A relief valve in the fixed scroll of our dry vacuum pump vents over-compressed air into the exhaust gallery. I need the piece that closes its chamber, backs its spring and stops its lift.

Heights are from the valve seat, along the chamber's axis. The chamber, in anodised aluminium, is 12.5 mm wide up to 5.5 mm, threaded M14 x 1.5 from there to 17 mm, then 16 mm wide to the outer face at 20 mm. A fan frame lies across that face, so nothing may stand above it.

The rubber valve head is 2.5 mm thick under the spring. Its three lugs are 4.5 mm high and lie between 7.6 and 12 mm diameter. It must lift 1.5 mm. The spring is 6.5 mm outside and 14 mm long with the valve shut, when it presses with 0.28 N.

The gas may be damp, reaches 0.6 bar above the room and must not leak out. We build 5,000 pumps a year, with one valve of this kind in each.

The lift has to come out right without adjustment. One turn of an M14 x 1.5 thread moves the cap 1.5 mm, as much as the whole lift, so a shoulder must set the depth. The 15.8 mm head seats on the step at 17 mm, and the nose ends at 4.5 + 1.5 = 6 mm.

A 7.5 mm blind hole takes the spring with 0.5 mm to spare all round. Its floor is at 2.5 + 14 = 16.5 mm. The ring left at the nose, 7.5 to 12 mm in diameter, meets the lugs over their full width.

An undercut, 11.8 mm in diameter and 2.5 mm wide, ends the thread before the shoulder, so the head seats flat. Sealant in the thread keeps the gas in.

The head ends at 19.5 mm, 0.5 mm below the fan frame. No spanner fits round it in the 16 mm recess, so it has a screwdriver slot, 2 mm wide and 1.5 mm deep.

All of this is round except the slot, so it is turned from bar. 303 stainless cuts freely and needs no plating against damp gas.

The part in CadQuery (millimetres):

```python
"""Relief cap, on the chamber's axis. Z = 0 lies 31 mm below the valve seat, which is at BYPASS_Z."""

import cadquery as cq

POST_Z = 51
HEAD_T = 2.5
LUG_H = 4.5
LIFT = 1.5
BYPASS_Z = 31
CAP_Z = POST_Z - 0.5
CAP_SLOT = (2, 1.5)
CAP_D = 15.8
CAP_SEAT_Z = POST_Z - 3
VALVE_THREAD = 14
VALVE_BORE = 12.5
SPRING_L = 14
UNDERCUT_D = 11.8
UNDERCUT_W = 2.5
CAP_UNDERCUT_Z = CAP_SEAT_Z - UNDERCUT_W
SPRING_BORE = 7.5


def turned(outline):
    return (
        cq.Workplane("XZ")
        .polyline([(d / 2, z) for d, z in outline])
        .close()
        .revolve(360, (0, 0, 0), (0, 1, 0))
    )


def valve_nose(seat):
    """The end that stops a valve's lift, as far as the start of its thread."""
    stop = seat + LUG_H + LIFT
    return [(VALVE_BORE - 0.5, stop), (VALVE_BORE - 0.5, stop + 1), (VALVE_THREAD, stop + 2)]


nose = valve_nose(BYPASS_Z)
cap = turned([(0, nose[0][1]), *nose, (VALVE_THREAD, CAP_UNDERCUT_Z), (UNDERCUT_D, CAP_UNDERCUT_Z), (UNDERCUT_D, CAP_SEAT_Z),
              (CAP_D, CAP_SEAT_Z), (CAP_D, CAP_Z), (0, CAP_Z)])

spring_bore = (
    cq.Workplane("XY", origin=(0, 0, BYPASS_Z))
    .circle(SPRING_BORE / 2)
    .extrude(HEAD_T + SPRING_L)
)

width, depth = CAP_SLOT
slot = cq.Workplane("XY", origin=(0, 0, CAP_Z)).box(50, width, 2 * depth)

result = cap.cut(spring_bore).cut(slot)
```
